- Five cables and air lines, a bundle of 14 mm, rise through the hollow reducer at the base of a robot arm. This part keeps them off the reducer's shaft, which turns at up to 2500 rpm, and anchors them to the turret above.
- Datum: the step under the turret's floor, z up on the axis.
- Turret: a 20 mm bore from z = 0 to 7.6, where the floor ends. The part turns with it.
- Reducer's output ring, also turning with the turret: bore 22 mm from z = -0.4 to -4.4.
- Below that, down to z = -41.5, the bore is 19 mm and includes the fast shaft.
- The lines twist 160 degrees either way below the part and must not chafe or pull through. A cable tie 2.5 mm wide holds them above the floor.
- Fitters have an arbor press.
- 400 a year.

Between a 14 mm bundle and a 19 mm shaft bore there is room for only a thin wall. I turn the tube from aluminium bar with a 16 mm bore and 18 mm outside, which leaves 0.5 mm all round to the fast shaft. It ends at z = -43, 1.5 mm past the shaft, so the lines never meet the shaft's edge. The lower mouth is flared by 0.6 mm, because the harness twists there.

The neck is 20.04 mm across and is pressed into the 20 mm bore. Under it a 21.8 mm collar, 4 mm long, stops against the turret's step. The ledge of the reducer's ring lies 0.4 mm below the collar, so the tube cannot drop even if the press fit loosens.

Above the floor most of the neck is milled away from z = 7.8. The tang that remains rises to 12.6 and has a groove 3 mm wide for the tie.

CAD program (FreeCAD, mm):

```python
"""Cable tube."""

import FreeCAD as App
import Part
from FreeCAD import Vector

LEAD = 0.3
FIT = 0.02
TUBE_BORE = 16
TUBE_D = 18
TUBE_COLLAR = 21.8
TUBE_L = 43
TUBE_FLARE = 0.6
TUBE_SEAT = 20
NECK_L = 12.6
TUBE_NECK = TUBE_SEAT + 2 * FIT
TIE_GROOVE = (19, 8.1, 11.1)
TANG = (-5, 7.8)
TUBE_OUTSIDE = [(TUBE_D / 2 - 0.1, -TUBE_L), (TUBE_D / 2, 0.1 - TUBE_L), (TUBE_D / 2, -4), (TUBE_COLLAR / 2 - LEAD, -4), (TUBE_COLLAR / 2, -3.4)]
TUBE_TOP = [(TUBE_NECK / 2 - LEAD, NECK_L), (TUBE_NECK / 2, NECK_L - LEAD), (TUBE_NECK / 2, 0), (TUBE_COLLAR / 2, 0)]


def turned(profile):
    """Revolves a half section (radius, z) about the z axis."""
    points = [Vector(r, 0, z) for r, z in profile]
    face = Part.Face(Part.makePolygon(points + points[:1]))
    return face.revolve(Vector(0, 0, 0), Vector(0, 0, 1), 360)


bore, (groove, low, high), (x, z) = TUBE_BORE / 2, TIE_GROOVE, TANG
part = turned([(bore, TUBE_FLARE - TUBE_L), (bore + TUBE_FLARE, -TUBE_L), *TUBE_OUTSIDE, *TUBE_TOP[::-1], (bore + LEAD, NECK_L), (bore, NECK_L - LEAD)])
part = part.cut(turned([(groove / 2, low), (TUBE_SEAT, low), (TUBE_SEAT, high), (groove / 2, high)]))
part = part.cut(Part.makeBox(TUBE_SEAT, 2 * TUBE_SEAT, NECK_L - z, Vector(x, -TUBE_SEAT, z)))

result = part.removeSplitter()
Part.show(result)
```
